Please design the male contact for the outer ring of a 12 V trailer socket. There are two per socket, 200,000 a year. It plugs into a plain round sleeve on the trailer's plug, bored 5.0 to 5.1 mm, which slides 8.5 mm over its front end. The sleeve may not be springy, so our side has to make the contact pressure.

From the seat in the plastic block, it may stand 13 mm forward. Behind the seat is a 6.2 mm hole, 4 mm long, into which it is pressed from the front; the pocket in front is 8 mm wide at the seat. Beyond the hole, it needs a terminal for a core up to 2.5 mm², clamped from the side by an M2.5 × 5 screw. It carries 10 A and sees up to 20 N along its axis, in salt and damp.

Since the mating sleeve may be rigid, the spring has to be in the pin. I turn it from C360 brass and saw two crossed slits, 0.6 mm wide and 12 mm deep, which leave four fingers.

The nose is 5.2 mm, so a 5.0 mm sleeve squeezes it and a 5.1 mm one still does. Its rounded end leads it in. Behind the nose the fingers taper to a 3.2 mm neck and thicken again to 4 mm at the root, where they bend most. The neck keeps 4.6 mm² after slitting, so 10 A is 2.2 A/mm². I estimate 8 N of drag in the tightest sleeve, to be tested.

A 7 mm collar bears on the seat when the plug pushes. The knurl behind it, 6.5 mm over its crests, holds against the pull. The tail is 6 mm across and reaches 9 mm behind the seat, with a 2.6 mm wire bore and a cross thread that runs into the far wall.

The part in FreeCAD (millimetres):

```python
"""Pin."""

from math import radians, tan
import FreeCAD as App
import Part
from FreeCAD import Vector

CHAMFER = 0.2
FLANGE_Z = 18
FLOOR_Z = 22
CONTACT_L, MATING_D = 13, 5  # pins and sleeves for the ISO 1724 plug, taken as a nominal 5 mm
NOSE_D, NOSE_R, SLIT_W = MATING_D + 0.2, 2.2, 0.6
NECK_D, NECK_Z, SHANK_D, PIN_SLIT = 3.2, 8.4, 4, 12  # four tapered fingers give 0.13 each in the plug's sleeve
SHOULDER_D = 7
SHOULDER_H = 0.8
KNURL_D, KNURL_LEAD = 6.3, 0.6  # a diamond knurl, whose crests rise to 6.5 and bite into the insert, is drawn plain
TAIL_D = 6
TAIL_L = 9
CORE_D, CORE_DEPTH = 2.6, 7  # bore for 2.5 mm2
SCREW_D = 2.5
TAP_DRILL = 2.05
SCREW_UP = 2.3
DRILL_POINT = 140
TAP_X, TAP_DRILL_X = -1.5, -2.2  # tapped across the wire bore, so that the screw shuts it
KNURL_L = FLOOR_Z - FLANGE_Z


def turned(*outline):
    """A solid of revolution about z, from its outline of (radius, height)."""
    points = [Vector(r, 0, z) for r, z in outline]
    face = Part.Face(Part.makePolygon(points + points[:1]))
    return face.revolve(Vector(0, 0, 0), Vector(0, 0, 1), 360)


def point(diameter):
    """Depth of a drill's cone."""
    return diameter / 2 / tan(radians(DRILL_POINT / 2))


def tail_outline(length):
    """Terminal, knurl and collar of a contact."""
    r = TAIL_D / 2
    return [(0, -length), (r - CHAMFER, -length), (r, CHAMFER - length), (r, -KNURL_L), (KNURL_D / 2, KNURL_LEAD - KNURL_L), (KNURL_D / 2, 0),
            (SHOULDER_D / 2, 0), (SHOULDER_D / 2, SHOULDER_H)]


def terminal_holes(length):
    """The wire bore in a tail, and the blind thread of its screw across it."""
    bore = turned((0, 0), (CORE_D / 2, 0), (CORE_D / 2, CORE_DEPTH), (0, CORE_DEPTH + point(CORE_D)))
    screw = turned((0, TAP_DRILL_X - point(TAP_DRILL)), (TAP_DRILL / 2, TAP_DRILL_X), (TAP_DRILL / 2, TAP_X), (SCREW_D / 2, TAP_X), (SCREW_D / 2, TAIL_D), (0, TAIL_D))
    return bore.translated(Vector(0, 0, -length)).fuse(
        screw.rotated(Vector(0, 0, 0), Vector(0, 1, 0), 90).translated(Vector(0, 0, SCREW_UP - length))
    )


tail = TAIL_L

pin = turned(*tail_outline(tail), (SHANK_D / 2, SHOULDER_H), (NECK_D / 2, NECK_Z), (NOSE_D / 2, CONTACT_L - NOSE_R - CHAMFER),
             (NOSE_D / 2, CONTACT_L), (0, CONTACT_L))
pin = pin.makeFillet(NOSE_R, [max(pin.Edges, key=lambda e: e.BoundBox.ZMin)])

slit_z = CONTACT_L - PIN_SLIT
slits = Part.makeBox(SHOULDER_D, SLIT_W, 2 * PIN_SLIT, Vector(-SHOULDER_D / 2, -SLIT_W / 2, slit_z)).fuse(
    Part.makeBox(SLIT_W, SHOULDER_D, 2 * PIN_SLIT, Vector(-SLIT_W / 2, -SHOULDER_D / 2, slit_z))
).removeSplitter()

result = pin.cut(slits).cut(terminal_holes(tail))
Part.show(result)
```
